Please design the tube that leads 1.75 mm filament from a cold heat sink into a hot block in a 3D printer's head. It holds the block up and should pass as little heat as possible. 400 a year, plus spares.

Datum: the plane where the nozzle's flat end seals against this piece, upward positive.
- Heater block: M6 thread right through, top at +5, up to 260 °C.
- Nozzle: M6 from below, bore 2.
- Heat sink: underside at +9, bore 7.00 up to +26, about 50 °C; an M3 set screw presses sideways at +15.
- A PTFE liner, 4 outside and 2 inside, 13 long, comes from above and must stay in the cold part.

The filament pushes down with up to 47 N. A side knock of 10 N at the nozzle's tip, at -13, must do no harm. In a full crash the piece may bend.

Heat decides the middle of this piece and strength limits it. Stainless 303 conducts poorly, about 16 W/mK, and turns well from bar.

Between block and sink the tube necks down to 3 outside with a 2 bore, 4 long. It passes 0.016 x 3.9 x 210/4 = 3.3 W. At the full shank diameter it would pass about 29 W.

The downward push gives 47/3.9 = 12 MPa in the neck. A 10 N knock acts 22.5 below the neck's upper end: 225 N·mm on 2.1 mm³ is 106 MPa, under half of the cold yield of about 240 MPa. The lower end gives way first: the knock acts 18.5 below it and makes 87 MPa, but at 260 °C the steel keeps only about two thirds of its yield, 160 MPa. About 18 N would bend it.

Below the neck are 5.5 of M6 thread, with a flat end for the nozzle to seal on. Above it the shank is 6.96, a close fit in the sink for good cooling. The liner's seat, 4.1 in diameter and 13 deep, ends 3.5 above the neck, so the PTFE stays in the cooled shank.

The model, in build123d:

```python
"""Throat. All-metal heat break: the nozzle seals on its end, and the liner stays in its cold shank."""

import math
from build123d import *

UP = (0, 0, 1)
DOWN = (0, 0, -1)
CUT = Mode.SUBTRACT
LEAD_IN = 0.4
THROAT_L = 26
THROAT_THREAD = 5.5
NECK_D = 3
NECK_L = 4
MELT_D = 2
LINER_SEAT = 4.1
LINER_L = 13
THROAT_SHANK = 6.96


def at(point, z=UP, x=None):
    """A place whose z axis, and x axis if given, point as named."""
    return Plane(origin=point, x_dir=x, z_dir=z).location


def boss(d, start, way, length, mode=Mode.ADD):
    with Locations(at(start, way)):
        Cylinder(d / 2, length, align=(Align.CENTER, Align.CENTER, Align.MIN), mode=mode)


def disc(d, z0, z1, mode=Mode.ADD):
    boss(d, (0, 0, z0), UP, z1 - z0, mode)


def taper(d0, d1, start, way, length, mode=Mode.ADD):
    with Locations(at(start, way)):
        Cone(d0 / 2, d1 / 2, length, align=(Align.CENTER, Align.CENTER, Align.MIN), mode=mode)


def drill_point(d):
    return d / 2 / math.tan(math.radians(59))


def hole(d, mouth, way, depth, lead=0, point=False):
    """A hole from its mouth inward, with a lead-in chamfer and a drill's point if asked for."""
    boss(d, mouth, way, depth, CUT)
    if lead:
        taper(d + 2 * lead, d, mouth, way, lead, CUT)
    if point:
        taper(d, 0, Vector(mouth) + Vector(way) * depth, way, drill_point(d), CUT)


with BuildPart() as throat:
    disc(6, 0, THROAT_THREAD)  # M6
    disc(NECK_D, THROAT_THREAD, THROAT_THREAD + NECK_L)
    disc(THROAT_SHANK, THROAT_THREAD + NECK_L, THROAT_L)
    chamfer(throat.edges().sort_by(Axis.Z)[0], 0.5)
    chamfer(throat.edges().sort_by(Axis.Z)[-1], LEAD_IN)
    disc(MELT_D, 0, THROAT_L, CUT)
    hole(LINER_SEAT, (0, 0, THROAT_L), DOWN, LINER_L)

result = throat.part
```
